- Closes the service opening in the standing deck of a tow tractor and carries the driver.
- Datum: middle of the opening, on top of the deck. The opening is 480 mm wide and 290 long.
- The deck has M8 threads at 368 mm to each side, 140 ahead of the datum and 174 behind it.
- A wall stands 175 mm ahead and the backrest posts 210 behind. The deck ends 397 to each side.
- A pressure-sensing mat is glued on top and should cover as much of the deck as possible. Its 10 mm lead goes down 90 mm to the right, seen from the tractor's front, and 95 behind.
- Load: a 120 kg driver, at worst on one foot in the middle. The floor must not feel soft under the mat.
- Indoors; lifted out for service. 40 a year.

The mat decides the outline: 790 x 373 mm with 10 mm corners, which nearly fills the space between wall and posts and overlaps the opening all round.

The opening's short span decides the thickness. I count only a strip as wide as the 290 mm span, with 1,200 N in its middle. In 4.76 mm S235 that gives 79 MPa and 1.1 mm of sag. In 3 mm sheet the sag would be over 4 mm, and the driver would feel it.

The plate is laser cut and stays flat, so the mat can be glued over its whole face. Four 9 mm holes take the M8 screws, and a 16 mm hole lets the mat's lead through with room to spare. The outer edges are ground by 0.4 mm, above and below, before the plate is coated: hands that lift it out reach under it, and lower edges left sharp from the laser could cut fingers. Powder coat protects it.

CAD program (build123d, mm):

```python
"""Floor plate. The brief's datum is at (0, 1195, 0); x runs to the right, seen from the tractor's front, and y to the rear."""

from build123d import *

def grid(du, dv, u=0, v=0):
    """Four points, du and dv to each side of (u, v)."""
    return [(u + a * du, v + b * dv) for a in (1, -1) for b in (1, -1)]


STRIP = 4.76
CLEAR = {3: 3.4, 4: 4.5, 5: 5.5, 6: 6.6, 8: 9, 10: 11, 12: 13.5, 16: 17.5}  # ISO 273 clearance holes
EDGE_BREAK = 0.4  # ground on the cut edges that a hand meets, where a piece is too large to tumble
FLOOR_X = 395
FLOOR_Y = (1025, 1398)
MAT_LEAD = (90, 1290)
FLOOR_HOLES = grid(368, 157, 0, 1212)


def patch(u0, u1, v0, v1, r=0, mode=Mode.ADD):
    """A rectangle in the open sketch."""
    with Locations(((u0 + u1) / 2, (v0 + v1) / 2)):
        if r:
            RectangleRounded(abs(u1 - u0), abs(v1 - v0), r, mode=mode)
        else:
            Rectangle(abs(u1 - u0), abs(v1 - v0), mode=mode)


def holes(d, points):
    """Round holes in the open sketch."""
    with Locations(*points):
        Circle(d / 2, mode=Mode.SUBTRACT)


def flats_of(part, thick):
    """The plane faces of a sheet part that are wider than it is thick."""
    return part.faces().filter_by(GeomType.PLANE).filter_by(lambda face: 2 * face.area > thick * face.outer_wire().length)


def rims(part, thick):
    """The cut edges round the flats of an open sheet part: outline and windows, without round holes and bend lines."""
    borders = {face: set(face.edges()) for face in part.faces()}
    normals = lambda edge: [face.normal_at(edge @ 0.5) for face, edges in borders.items() if edge in edges]
    return flats_of(part, thick).edges().filter_by(lambda edge: not edge.is_closed and abs(Vector.dot(*normals(edge))) < 0.5)


def break_edges(edges, size):
    """Chamfers these edges of the open part; size 0 leaves the blank as it is cut."""
    if size:
        chamfer(edges, size)


edge_break = EDGE_BREAK

with BuildPart() as part:
    with BuildSketch():
        patch(-FLOOR_X, FLOOR_X, *FLOOR_Y, 10)
        holes(CLEAR[8], FLOOR_HOLES)
        holes(16, [MAT_LEAD])
    extrude(amount=STRIP)
    break_edges(rims(part, STRIP), edge_break)  # below too, where hands lift the plate

result = part.part
```
